- Ballast for a desktop game controller that is too light to stay put: it must add 0.6 to 1.0 kg, low down and spread over the base.
- Datum: case centre; x rearward, y to the player's left.
- It lies on ribs inside a fence from x -40.5 to 88.5 and y -148.5 to 148.5. Wires pass 4 mm above the ribs.
- Eight screw bosses with pilots for 2.9 mm screws, level with the ribs, at x -28 and 70, y ±45 and ±134.
- Posts come up through it: 12 mm at (21.3, -30.8), (37.3, -74.6) and (37.3, -111.4); 12.4 mm at (70, 0).
- A lever's end and a 42 mm hatch below it need free access at (29.5, 89).
- It must not rattle when the case is carried or struck.
- Dry indoor air; 30,000 needed yearly.

Steel puts a lot of mass, cheaply, into the little height there is. A plate of 128 x 296 mm fills the fence with about 0.5 mm to spare all round. At 3 mm thick, less its holes, it has 104 cm³ and weighs 0.82 kg, in the middle of the range and still below the wires.

It is a flat blank, so I stamp it from DC01 sheet with all its holes, tumble it to take off the burrs, and zinc plate it against rust. The corners have a 6 mm radius.

Eight 3.6 mm holes take the 2.9 mm screws that stop it rattling. The posts pass through 14 mm holes, and the thicker one through 16 mm, so that the plate never bears on them. Round the lever I cut 56 mm, which leaves 7 mm of room beyond the hatch on every side.

CAD program (CadQuery, mm):

```python
"""Base weight."""

import cadquery as cq

FRONT_ROW = -62
REAR_ROW = 70
POST_Y = 160
POSTS = [(x, y) for x in (FRONT_ROW, REAR_ROW) for y in (-POST_Y, 0, POST_Y)]  # case screws
PAD_ROWS = (-134, -45, 45, 134)
LEVER_AT = (29.5, 89)
PLATE_R = 6
SUPPORTS, SUPPORT_D = [(21.3, -30.8), (37.3, -74.6), (37.3, -111.4)], 12  # posts that come up through the weight without touching it
WEIGHT_BOX = (-40, -148, 88, 148)
WEIGHT_T = 3
WEIGHT_COLUMNS = (-28, REAR_ROW)
WEIGHT_SCREWS = [(x, y) for x in WEIGHT_COLUMNS for y in PAD_ROWS]

x0, y0, x1, y1 = WEIGHT_BOX
result = (
    cq.Workplane("XY")
    .box(x1 - x0, y1 - y0, WEIGHT_T, centered=False)
    .translate((x0, y0, 0))
    .edges("|Z")
    .fillet(PLATE_R)
    .faces(">Z")
    .workplane(origin=(0, 0, 0))
    .pushPoints(WEIGHT_SCREWS)
    .hole(3.6)
    .pushPoints(SUPPORTS)
    .hole(SUPPORT_D + 2)
    .pushPoints([LEVER_AT])
    .hole(56)
    .pushPoints([POSTS[4]])
    .hole(16)
)
```
